Inside a greeting robot's torso, this part joins two upright frame plates to the post that carries the figure. Take the middle of the post flange's top face as datum. The flange is 80 mm square with four M6 threads on a 90 mm circle at 45°, and a 32 mm bore through which six leads and a 13 x 9 mm plug must rise. The uprights' inner faces stand 88 mm to each side, with M4 clearance holes 20 mm up, 35 mm forward and 25 mm back. Below hang four shell posts, 70 mm to each side, 37 mm forward and 9 mm back, for 2.9 mm screws. A guest's 150 N, level, acts 206 mm higher and 468 mm to one side. The robot stands indoors; 50 are needed a year, and the uprights are fitted last, from outside.

The load comes down as 150 x 0.206 = 31 N m of tilt and 150 x 0.468 = 70 N m of twist. A channel answers both: a flat web on the post and a flange against each upright. It is laser-cut from 4 mm 5052-H32 and bent with a 4 mm inner radius, which this alloy takes.

The outer faces are 176 mm apart, to fit between the uprights. The flanges are 30 mm high and hold clinch nuts in 5.4 mm holes, so the uprights can be screwed on from outside when nobody can hold a nut within. The four M6 screws share the twist at 45 mm radius: 70 / (4 x 0.045) = 390 N each.

The web is 92 mm from front to back, which leaves about 6 mm of metal behind the rear M6 holes. Its 30 mm centre hole takes a snap bush that keeps the leads off the cut edge.

The part in CadQuery (millimetres):

```python
"""Floor plate. The middle of the post flange's top face lies at (0, -15, 180); the front is toward -y, and z points up."""

import math
import cadquery as cq

CLEAR = {2.5: 2.9, 3: 3.4, 4: 4.5, 6: 6.6}
CLINCH_HOLE = 5.4
PASS = 3.3
PLATE = 4
PLATE_R = 4
FRAME_X = 92
POST_LEAN = 30
POST_Y = 82
POST_BORE = 30
FLANGE_T = 6
FLANGE_PCD = 90
FLOOR_Z, FLOOR_Y = 180, (-66, 26)
POST_RISE = FLOOR_Z - 2 * FLANGE_T
POST_TOP_Y = POST_Y - POST_RISE * math.tan(math.radians(POST_LEAN))
FLOOR_SCREWS = [(-50, 200), (10, 200)]
SEAT_SCREWS = [(x, y) for x in (-70, 70) for y in (-52, -6)]


def trough(half_width, bottom, top, r):
    """A block over the plate's full depth, with its two lower long edges rounded."""
    return (
        cq.Workplane("XY", origin=(0, FLOOR_Y[0], bottom))
        .box(2 * half_width, FLOOR_Y[1] - FLOOR_Y[0], top - bottom, centered=(True, False, False))
        .edges("|Y and <Z")
        .fillet(r)
    )


x, top = FRAME_X - PLATE, FLOOR_SCREWS[0][1] + 10
level = FLOOR_Z + PLATE

plate = trough(x, FLOOR_Z, top, PLATE_R + PLATE).cut(trough(x - PLATE, level, top, PLATE_R))
plate = (
    plate.copyWorkplane(cq.Workplane("XY", origin=(0, POST_TOP_Y, level)))
    .pushPoints([(0, 0)])
    .hole(POST_BORE)
    .polarArray(FLANGE_PCD / 2, 45, 360, 4)
    .hole(CLEAR[6])
)
plate = (
    plate.copyWorkplane(cq.Workplane("XY", origin=(0, 0, level)))
    .pushPoints(SEAT_SCREWS)
    .hole(PASS)
)
plate = (
    plate.copyWorkplane(cq.Workplane("YZ", origin=(x, 0, 0)))
    .pushPoints(FLOOR_SCREWS)
    .hole(CLINCH_HOLE)
)

result = plate
```
